A robot's base has a terminal box at its rear, with an opening in its flat top. The part closes that opening and carries what keeps the encoders' position when the power is off.

Positions are from the opening's centre, x rearward, y sideways.
- Opening: 65 mm in x, 165 mm in y. M5 threads in the box at (±38, ±92).
- A circuit board hangs below on 10 mm spacers, threaded M3, at (±23, 11) and (±23, 69).
- A battery box hangs beside it, with M4 inserts at (0, −5) and (0, −71).
- Board and batteries must come out together with the part.
- A hood leaves free 49 mm to the rear and 104 mm to each side. The box top ends 51 mm in front.
- A leaning hand presses with 250 N. There are oil mist and chips.
- 400 a year.

Everything here hangs from or screws to one flat face, so a flat plate does the job: DC01 sheet, cut by laser, tumbled and powder coated against the mist.

The hand decides the thickness. Across the 65 mm opening, a strip 65 mm wide in 3.04 mm sheet sees 250 × 65 / 4 / (65 × 3.04² / 6) = 41 MPa, well under the yield of the softest DC01, about 140 MPa. Sheet of half the thickness would see four times as much.

The outline is 94 × 204 mm with 5 mm corners. It laps the opening by 14 mm or more all round and stays 2 mm clear of the hood, so the lid lifts straight out.

Four 5.5 mm holes take the box's screws. Four of 3.4 mm and two of 4.5 mm let the board and the battery box be screwed on from above, on the bench.

The part in FreeCAD (millimetres):

```python
"""Battery lid. The opening's centre, level with the box's top, lies at x = 317, y = 0, z = 160."""

import FreeCAD as App
import Part
from FreeCAD import Vector

THICK = 3.04
CLEAR = {3: 3.4, 4: 4.5, 5: 5.5, 6: 6.6, 8: 9, 10: 11, 12: 13.5, 16: 17.5, 20: 22}


def grid(at, xs, ys):
    return [at + Vector(x, y, 0) for x in xs for y in ys]


def both(size):
    return -size, size


def pierced(shape, spots, d):
    """Holes that the laser cuts, or that a bought part comes with."""
    return shape.cut([Part.makeCylinder(d / 2, THICK + 2, s - Vector(0, 0, 1)) for s in spots])


BOX_H = 160
LID_X, LID_W = 317, 102
LID_SCREWS = grid(Vector(LID_X, 0, BOX_H), both(38), both(92))
BOARD_HOLES = (23, 29)
BOARD_AT = Vector(LID_X, 40, BOX_H)  # hangs under the lid
BATTERY_AT = Vector(LID_X, -38, BOX_H)
BATTERY_SCREWS = grid(BATTERY_AT, (0,), both(33))

lid = Part.makeBox(2 * 47, 2 * LID_W, THICK, Vector(LID_X - 47, -LID_W, BOX_H))
corners = [e for e in lid.Edges if e.BoundBox.ZLength > THICK / 2]
lid = lid.makeFillet(5, corners)
lid = pierced(lid, LID_SCREWS, CLEAR[5])
lid = pierced(lid, grid(BOARD_AT, both(BOARD_HOLES[0]), both(BOARD_HOLES[1])), CLEAR[3])
lid = pierced(lid, BATTERY_SCREWS, CLEAR[4])

result = lid
Part.show(result)
```
